The lower end of a hollow spindle leaves a grease-filled gear case here. The opening needs a cover that keeps grease in and grinding dust out while the spindle turns at up to 5.5 rpm. Datum: the lower face of the case's boss.
- Boss 90 mm in diameter, bore 67.96 mm, three tapped M4 holes at radius 39.5 mm.
- Inside, a bearing nut 58 mm in diameter turns with the spindle and ends 2 mm above the face.
- The spindle is 35 mm in diameter below the nut and ends 12 mm below the face. Its end must stay open and reachable for a hose.
- The bearing is held elsewhere, so no load comes on the cover.
- 300 a year.

With no load to carry, the cover only has to hold a lip seal true to the spindle. A standard 35 × 52 × 7 seal fits the shaft. It sits in a 52 mm bore, 1 to 8 mm below the boss's face, and a 37 mm hole beyond it lets the spindle through.

A spigot 67.9 mm in diameter and 4 mm long enters the case's bore and centres the seal. It is bored to 61 mm, which clears the turning nut by 1.5 mm all round. The flange matches the 90 mm boss and is 10 mm thick, so the spindle's end still stands 2 mm proud for the hose. Three 4.5 mm holes take M4 screws. The flange is bedded on the boss in flange sealant, since grease can creep through a dry joint.

All of it is round, so it is turned from free-cutting steel. The spigot and the seal's bore are cut from the same side, which keeps them concentric. Blackening is enough protection for a part that greasy hands will touch.

The model, in build123d:

```python
"""Spindle cap, drawn upside down: z = 0 is the boss's lower face, and +z points down, out of the case."""

import math
from build123d import *

Z = Vector(0, 0, 1)
CUT = Mode.SUBTRACT


def polar(r, angle):
    return r * math.cos(math.radians(angle)), r * math.sin(math.radians(angle))


def steps(z, *rows, edge=0.5, bore=False):
    """A lathe profile of (diameter, z) from z upward through rows (diameter, end). Its ends and proud shoulders are chamfered."""
    points, way = [], -1 if bore else 1
    for k, (d, end) in enumerate(rows):
        low, high = (not 0 <= j < len(rows) or way * (d - rows[j][0]) >= 4 * edge for j in (k - 1, k + 1))
        points += [(d - way * 2 * edge, z), (d, z + edge)] if low else [(d, z)]
        points += [(d, end - edge), (d - way * 2 * edge, end)] if high else [(d, end)]
        z = end
    return points


COVER_BOSS_D = 90
LOWER_BEARING = (40, 68, 19, 14.5)
LOWER_SEAL = (35, 52, 7)
LOWER_CUP_SEAT = LOWER_BEARING[1] - 0.04
CAP_T, CAP_SCREWS = 10, [polar(39.5, a) for a in (0, 120, 240)]
CLEAR = {3: 3.4, 4: 4.5, 5: 5.5, 6: 6.6, 8: 9, 10: 11}
SPINDLE_CAP = steps(-4, (LOWER_CUP_SEAT - 0.06, 0), (COVER_BOSS_D, CAP_T)), steps(-4, (61, 1), (LOWER_SEAL[1], 1 + LOWER_SEAL[2]), (37, CAP_T), bore=True)


def rod(d, start, way, length, mode=Mode.ADD):
    with Locations(Plane(start, z_dir=way)):
        Cylinder(d / 2, length, align=(Align.CENTER, Align.CENTER, Align.MIN), mode=mode)


def hole(d, start, way, depth):
    rod(d, start, way, depth, CUT)


def outline(points, plane=Plane.XY):
    """A sketch through corners (x, y) or (x, y, radius)."""
    with BuildSketch(plane) as sketch:
        Polygon(*[p[:2] for p in points], align=None)
        for x, y, r in (p for p in points if len(p) == 3):
            fillet(sketch.vertices().sort_by_distance((x, y, 0))[0], r)
    return sketch.sketch


def turned(outside, inside=None):
    """Revolves a profile of (diameter, z) about Z."""
    inside = inside or [(0, outside[0][1]), (0, outside[-1][1])]
    revolve(outline([(d / 2, z) for d, z in [*outside, *inside[::-1]]], Plane.XZ), Axis.Z)


with BuildPart() as cap:
    turned(*SPINDLE_CAP)
    for x, y in CAP_SCREWS:
        hole(CLEAR[4], (x, y, 0), Z, CAP_T)

result = cap.part
```
